- Lines the hollow of a robot joint: keeps wires off the fast motor shaft and carries the joint's output angle back to an encoder.
- Datum: the gear's output face, z = 0, on the joint axis.
- Front: glued into a hub from z = 3.5 to -2.5. The hub's bore is made to suit.
- Rear: a magnetic encoder ring, 15.04 mm bore, slid on and glued, from z = -108 to -110.5, then a 15 x 21 x 4 mm ball bearing to z = -114.5. The bearing's inner ring is pressed on.
- The ring needs a stop at z = -108.
- Between them, a motor shaft with a 17 mm bore spins round this part at up to 4,800 rpm. They must not touch.
- The wires inside lie about 7 mm across and twist as the joint turns.
- No load beyond its own weight and the wires' drag.
- Quantity: 120 a year.

The part is long, thin and almost unloaded, so drawn tube gives most of it ready made. I saw 15.875 mm tube with a 1.2 mm wall to 118 mm and tumble it, so that no burr cuts the wires.

Inside the 17 mm shaft this leaves 0.56 mm all round. The bore stays at 13.5 mm, ample for a 7 mm bundle that has to twist.

Only the rear needs turning. From z = -108 it is cut to 15.01 mm, which presses into the bearing and leaves a 0.43 mm shoulder to stop the encoder ring. Ring and bearing share that one cut. The ring has 0.03 mm of play there for the glue, so its track sits within 0.015 mm of the bearing's axis. The wall there is still 0.77 mm, and a small chamfer leads the bearing on.

304 stainless steel is nearly non-magnetic, which suits a tube that passes through two magnetic encoder rings. It also needs no coating.

CAD program (FreeCAD, mm):

```python
"""Cable tube 25. Its turned end carries the output's encoder ring, and runs in a ball bearing."""

import FreeCAD as App
import Part
from FreeCAD import Vector

PILOT_DEPTH, HUB_LENGTH, HUB_LIP = 2.5, 7, 1
PRESS_FIT = 0.01
TUBE_SHOULDER = 3
TAIL_WEB = 5.5

tube, tube_wall = 15.875, 1.2
bearing, tube_bearing = (20, 32, 7), (15, 21, 4)
rear, stub, stack, brake = -48.5, 6, 18, 14

# the places along the joint's axis
rotor_end = rear - stub - stack - 6
floor = rotor_end - 4
back = floor - bearing[2] - 1.5
behind = back - brake


def turned(outer, inner):
    points = [Vector(d / 2, 0, z) for d, z in outer + inner[::-1]]
    section = Part.Face(Part.makePolygon(points + points[:1]))
    return section.revolve(Vector(0, 0, 0), Vector(0, 0, 1), 360)


def tube_profile():
    front, end, bore = HUB_LENGTH - PILOT_DEPTH - HUB_LIP, behind - TAIL_WEB - tube_bearing[2], tube - 2 * tube_wall
    shoulder, seat = behind - TUBE_SHOULDER, tube_bearing[0] + PRESS_FIT
    return [(tube, front), (tube, shoulder), (seat, shoulder), (seat, end + 0.3), (seat - 0.6, end)], [(bore, front), (bore, end)]


result = turned(*tube_profile())
Part.show(result)
```
